A light rod keeps a robot's wrist level. At each end it needs a bearing housing, welded to its aluminium tube.

Measured from the pin's axis, and from the face of the casting that carries the pin:
- Sealed roller bearing 35 × 62 × 36, from 9 to 45 mm off the casting. The pin's collar below it is 46 mm across.
- The casting turns against the part and mustn't touch it.
- A screwed cap closes the outer side at 55 mm: spigot 61.8 across and 10 long, which holds the bearing; four M6 on an 88 mm circle.
- Tube: 60 mm across the pin, 40 along it, wall 3. Its end is 130 mm from the axis, its middle 30 mm off the casting.
- Load: 4.5 kN along the rod, about double in a hard stop.
- 800 a year.

The tube decides the material: 6061 welds to 6061. At 800 a year the eye is milled from 50 mm plate and tumbled, with no die or pattern to pay for.

It stands 5 mm off the casting. The bearing's seat is 62 mm, bored from the outer side down to a lip 4 mm thick with a 56 mm hole. The lip holds the outer ring, and the pin's collar stands inside it. The cap's spigot fills the last 10 mm.

The head is 110 mm across. That leaves 24 mm of wall round the bearing, with the M6 threads in its middle. A neck with hollow flanks runs to an end 74 × 50 mm, with corners rounded by 6 mm. The 60 × 40 tube has a flat ledge of 5 mm for the weld along its wide faces; beside its narrow ones 1 mm is flat, and the weld runs onto the rounding. The weld is 99 mm from the bearing's seat, which keeps the heat away from the bore.

CAD program (CadQuery, mm):

```python
"""Rod eye. The origin is on the pin's axis, in the side toward the casting: Z = 0 lies 5 mm off the casting's face, and Z points away from it. X points to the tube."""

import math
import cadquery as cq


def polar(r, angle, centre=(0, 0)):
    return (centre[0] + r * math.cos(math.radians(angle)), centre[1] + r * math.sin(math.radians(angle)))


LEAD_IN = 1
TAP_RUN_OUT = 3  # pitches of core hole under a blind thread
TAP_D, TAP_PITCH, TAP_DEPTH = 6, 1, 14
EYE_R = 55
EYE_T = 50
EYE_NECK = 130
EYE_BORE = 62
EYE_LIP = 4
CAP_CIRCLE = (88, 4, 45)
EYE_OUTLINE = [(0, 0, EYE_R), (EYE_NECK, -238, -200), (EYE_NECK - 6, -31, 6), (EYE_NECK - 6, 31, 6), (EYE_NECK, 238, -200)]


def outline(circles):
    """The closed wire around circles (x, y, radius), taken counter-clockwise and joined by their tangents."""
    lines = []
    for (ax, ay, ra), (bx, by, rb) in zip(circles, circles[1:] + circles[:1]):
        out = math.degrees(math.atan2(by - ay, bx - ax) - math.acos((ra - rb) / math.hypot(bx - ax, by - ay)))
        lines.append((polar(ra, out, (ax, ay)), polar(rb, out, (bx, by))))
    wire = cq.Workplane("XY").moveTo(*lines[0][0])
    for (_, end), (following, _) in zip(lines, lines[1:] + lines[:1]):
        wire = wire.lineTo(*end).tangentArcPoint(following, relative=False)
    return wire.close()


eye = outline(EYE_OUTLINE).extrude(EYE_T)

# The bearing seat, its lip and the lead-in
eye = (
    eye.faces(">Z").workplane(origin=(0, 0, EYE_T))
    .cboreHole(EYE_BORE - 6, EYE_BORE, EYE_T - EYE_LIP)
    .edges(cq.selectors.NearestToPointSelector((0, 0, EYE_T)))
    .chamfer(LEAD_IN)
)

# The cap's threads
cap_d, cap_count, cap_phase = CAP_CIRCLE
eye = (
    eye.faces(">Z").workplane(origin=(0, 0, EYE_T))
    .polarArray(cap_d / 2, cap_phase, 360, cap_count)
    .cboreHole(TAP_D - TAP_PITCH, TAP_D, TAP_DEPTH, TAP_DEPTH + TAP_RUN_OUT * TAP_PITCH)
)

result = eye
```
